As a patient lifter's arm swings, a strut from the base steers a crank inside it. The strut pushes with up to 3.6 kN and swings 24.5°. Take the centre of its foot pin as datum, with the machine lowered. The top pin is then 102.5 mm ahead, 410 mm up and 34.5 mm to the right. Both pins are 10 mm and lie crosswise, in forks 11 mm wide, and run in dry bushes of 12 mm outside diameter, 9 mm long including a 1 mm flange. A knee pad's upper rear edge can come to 60 mm ahead and 262 mm up. An actuator housing 49 mm wide stands with its left face 46 mm to the right, up to 122 mm high, and its 28 mm rod runs on up into the arm's cover, which it enters about 290 mm up, with its left side 56.5 mm to the right. Fingers can reach the knee pad, the housing and the rod, so 25 mm must stay free to each. The crank's 22 mm hub lies 72.5 mm ahead and 375 mm up. One per machine, 1,000 a year.

The straight line between the pins runs through the knee pad, so the strut has to be cranked behind it. At the knee its middle is 52 mm off the line of force, and bending governs: a section of 34 × 8 mm sees 3,600/272 + 3,600 × 52 × 6/(8 × 34²) = 135 MPa. At the inside of the curve, which has a 30 mm radius, this rises to about 170. The sideways step also sets the middle 1.75 mm off that line across the thickness, which adds 3,600 × 1.75 × 6/(34 × 8²) = 17 and makes about 190. S355 yields at 355, so laser-cut plate is enough.

Two opposite 6° bends make the 34.5 mm sideways step. The tabs at both ends stay flat and square to their pins, and the bar moves steadily away from the actuator on its way down.

The eyes have a 13 mm radius round 12 mm bores. In an 11 mm fork, 8 mm of plate and a 1 mm flange leave 2 mm. The slanted push gives about 290 N of side thrust, to the right at the top and to the left at the foot. The bores therefore have their lead-ins on those faces, where the flanges seat. The upper back is hollowed to pass the hub with 5 mm to spare.

CAD program (CadQuery, mm):

```python
"""Guide bar. It ties the crank to the base, so that the actuator's stroke alone sets both the arm's swing and the crank's turn.

Points (y, z) are the machine's, y ahead and z up, with the foot pin at (152.5, 238).
The bar itself has its origin at the top eye, on the left face: x runs to the foot, y ahead and z to the right.
"""

import math
import cadquery as cq

PLATE = 5
HEAVY_BEND = 2.25
HEAVY_PLATE = 8
CRANK_AT = (225, 613)
GUIDE_TOP_AT, GUIDE_FOOT_Z = (255, 648), 238
EYE_PIN_D = 10
BUSH_WALL = 1
HUB_D = 22
GUIDE_EYE_R = 13
GUIDE_SLANT, GUIDE_TABS = 6, (48, 46)  # between its top and foot tabs it slants outward, and so stays 25 clear of the actuator
GUIDE_KNEE, GUIDE_ELBOW = (170, 524, 17), (250, 594, 12)  # y, z, half width: it is cranked round the knee pad and the crank's hub
GUIDE_FIN, GUIDE_HUB_CLEAR = (178, 590, 10), 5  # a fin fills its back up to the hub, so that no wedge opens under the arm's cover
LEAD_IN = 0.5
WEB_Y = 150
GUIDE_FOOT_AT = (WEB_Y + PLATE / 2, GUIDE_FOOT_Z)


def sin(degrees):
    return math.sin(math.radians(degrees))


def cos(degrees):
    return math.cos(math.radians(degrees))


def tan(degrees):
    return math.tan(math.radians(degrees))


def step(point, length, degrees):
    return (point[0] + length * cos(degrees), point[1] + length * sin(degrees))


def heading(start, end):
    return math.degrees(math.atan2(end[1] - start[1], end[0] - start[0]))


def seen_from(origin, point, turn=0):
    """The point in a frame that stands at origin and is turned by turn."""
    return step((0, 0), math.dist(origin, point), heading(origin, point) - turn)


def belt(discs):
    """The outline of a belt, anticlockwise round discs (x, y, radius); a negative radius lies outside it."""
    ways = [heading(a, b) - 90 - math.degrees(math.asin((b[2] - a[2]) / math.dist(a[:2], b[:2]))) for a, b in zip(discs, [*discs[1:], discs[0]])]
    outline = cq.Workplane("XY").moveTo(*step(discs[0], discs[0][2], ways[-1]))
    for disc, after, way_in, way_out in zip(discs, [*discs[1:], discs[0]], [ways[-1], *ways], ways):
        wrap = (way_out - way_in) % 360 if disc[2] > 0 else -((way_in - way_out) % 360)
        outline = outline.threePointArc(step(disc, disc[2], way_in + wrap / 2), step(disc, disc[2], way_out))
        outline = outline.lineTo(*step(after, after[2], way_out))
    return outline.close()


GUIDE_L, GUIDE_WAY = math.dist(GUIDE_TOP_AT, GUIDE_FOOT_AT), heading(GUIDE_TOP_AT, GUIDE_FOOT_AT)
GUIDE_RUN = GUIDE_L - sum(GUIDE_TABS)
GUIDE_STEP = GUIDE_RUN * tan(GUIDE_SLANT)
GUIDE_BORE = EYE_PIN_D + 2 * BUSH_WALL
GUIDE_BEND_R = (HEAVY_BEND + 0.5) * HEAVY_PLATE  # of its middle plane
GUIDE_MOUTHS = [((0, 0, HEAVY_PLATE), (0, 0, -1)), ((GUIDE_L, 0, -GUIDE_STEP), (0, 0, 1))]  # where the bushes go in: the bar pushes, so their flanges take its side thrust, to the right at the top and to the left at the foot


def guide_bar_outline():
    """The side view of the bent bar. x runs from the top eye to the foot."""
    def inside(before, bend, after, radius=30):
        return (*step(bend, bend[2] + radius, (heading(before, bend) + heading(bend, after)) / 2 - 90), -radius)

    def laid_out(disc):
        return (*seen_from(GUIDE_TOP_AT, disc[:2], GUIDE_WAY), disc[2])

    foot, top, hub = (*GUIDE_FOOT_AT, GUIDE_EYE_R), (*GUIDE_TOP_AT, GUIDE_EYE_R), (*CRANK_AT, -HUB_D / 2 - GUIDE_HUB_CLEAR)
    return (
        belt([laid_out(disc) for disc in (foot, inside(foot, GUIDE_KNEE, GUIDE_ELBOW), GUIDE_ELBOW, top, hub, GUIDE_FIN, GUIDE_KNEE)])
        .pushPoints([(0, 0), (GUIDE_L, 0)])
        .circle(GUIDE_BORE / 2)
    )


middle = HEAVY_PLATE / 2
edge_view = [(-2 * GUIDE_EYE_R, middle), (GUIDE_TABS[0], middle), (GUIDE_L - GUIDE_TABS[1], middle - GUIDE_STEP), (GUIDE_L + 2 * GUIDE_EYE_R, middle - GUIDE_STEP)]
side_view = guide_bar_outline().extrude(2 * GUIDE_STEP, both=True)

# everything to the left of the bar's middle plane
left = (
    cq.Workplane("XZ")
    .polyline([*edge_view, (GUIDE_L + 2 * GUIDE_EYE_R, -3 * GUIDE_STEP), (-2 * GUIDE_EYE_R, -3 * GUIDE_STEP)])
    .close()
    .extrude(GUIDE_L / 2, both=True)
    .edges("|Y")
    .filter(lambda e: 0 < e.Center().x < GUIDE_L)
    .fillet(GUIDE_BEND_R)
)

# the middle plane's faces, thickened to both sides
sheet = side_view.intersect(left).faces().filter(lambda f: f.normalAt().z > 0.5)
bar = cq.Workplane("XY").newObject([face.thicken(depth) for face in sheet.vals() for depth in (middle, -middle)]).combine()

for mouth, inward in GUIDE_MOUTHS:
    bar = bar.cut(cq.Solid.makeCone(GUIDE_BORE / 2 + LEAD_IN, GUIDE_BORE / 2 - LEAD_IN, 2 * LEAD_IN, cq.Vector(*mouth), cq.Vector(*inward)))

result = bar
```
